A robot's cable enters through a slot in a thin wall, and someone will pull on it. This part is the lower half of the clamp that holds it, on the inside of the wall. Datum: cable axis at the wall's inner face.

- The cable is 7 mm thick, in a rubber sleeve of 10 mm outside diameter that reaches 10 mm inward from the wall.
- It is laid in from above with its plugs on; the upper half of the clamp then closes over it.
- The upper half meets this part at the height of the axis. Its two M3 screws come down 8.5 mm to either side, 5 mm in from the wall.
- The wall has two holes for M3 screws from outside, 4 mm to either side and 9 mm below the axis.
- The pull is 100 N, outward along the cable.
- The floor is 27.5 mm below the axis.
- One is needed a year.

The part sits inside the wall, so an outward pull presses it against the sheet and its two screws only keep it in place.

The grip comes from squeezing the sleeve. A bore of 9.4 mm round a 10 mm sleeve takes 0.3 mm off a 1.5 mm wall, or 20%. Over 10 mm of length the cable offers π × 7 × 10 = 220 mm². At a friction of 0.5, 100 N then needs 0.9 MPa of pressure, which is to be proved by a pull test.

I mill it from 6061-T6, which takes M3 threads directly: a block 26 mm wide, 13.5 high and 10 long, with half the bore in its top. All four threads are 6.5 mm deep. The wall's pair runs below the bore with 3.6 mm of metal between, and the upper half's pair comes down outside them, so no hole meets another.

The part in build123d (millimetres):

```python
"""Tether saddle."""

from build123d import *

M3 = 3
M3_CORE = 2.5
EDGE_THREAD, THREAD_RUNOUT = 6.5, 2
CLAMP_BORE = 9.4
CLAMP_L = 10
CLAMP_W = 26
SADDLE_H = 13.5
SADDLE_SCREWS, CAP_SCREWS_X = [(x, -9) for x in (-4, 4)], (-8.5, 8.5)
DOWN = (Align.CENTER, Align.CENTER, Align.MAX)


def tapped_hole(depth):
    """A blind M3 hole below z = 0: the thread, and the core hole past it."""
    with BuildPart() as hole:
        Cylinder(M3 / 2, depth, align=DOWN)
        Cylinder(M3_CORE / 2, depth + THREAD_RUNOUT, align=DOWN)
    return hole.part


def clamp_outline(height):
    """Half of the tether's clamp, from the split up to a height (or down, if that is negative)."""
    with BuildSketch() as outline:
        with Locations((0, height / 2)):
            Rectangle(CLAMP_W, abs(height))
        Circle(CLAMP_BORE / 2, mode=Mode.SUBTRACT)
    return outline.sketch


def across_split(height):
    return [Plane((x, height, -CLAMP_L / 2), z_dir=(0, 1, 0)) for x in CAP_SCREWS_X]


with BuildPart() as saddle:
    extrude(clamp_outline(-SADDLE_H), amount=-CLAMP_L)
    with Locations(*SADDLE_SCREWS, *across_split(0)):
        add(tapped_hole(EDGE_THREAD), mode=Mode.SUBTRACT)

result = saddle.part
```
